A treatment couch has a sandwich top 1,915 mm long: two skins over a foam core. The core must be closed at both ends.

Requirements:
- The skins' inner faces are 40 mm apart.
- Solid strips run along both long edges of the top, with 460 mm between them.
- The end face must lie flush with the skins' ends. The foam is cut to suit this part.
- A 200 kg patient may sit on the very end (1,962 N).
- The treatment beam passes through the head end, so no metal is allowed.
- The edge is wiped with disinfectant and bumped by trolleys.
- Two per top, 800 a year.

Bare foam at the end would dent and soak up liquid. The closing piece has to be solid, free of metal and easy to bond. Phenolic laminate meets all three, and is routed to size from sheet.

The neighbours set 460 × 40 mm. The depth is mine: 35 mm. It gives 460 × 35 = 16,100 mm² of bond to each skin. A patient sitting on the end presses on it with 1,962 / 16,100 = 0.12 MPa, and that load goes from skin to skin through solid material instead of foam.

The corners stay square, because the bar butts against the side strips and the core. There are no holes: adhesive holds it on its faces, and a screw would put metal in the beam.

CAD program (CadQuery, mm):

```python
"""Top end."""

import cadquery as cq

TOP_HALF = 265
TOP_T = 44
SKIN_T = 2
EDGE_W = 35

CORE_T = TOP_T - 2 * SKIN_T
width = 2 * (TOP_HALF - EDGE_W)
height = EDGE_W
thick = CORE_T

result = cq.Workplane("XY").rect(width, height).extrude(thick)
```
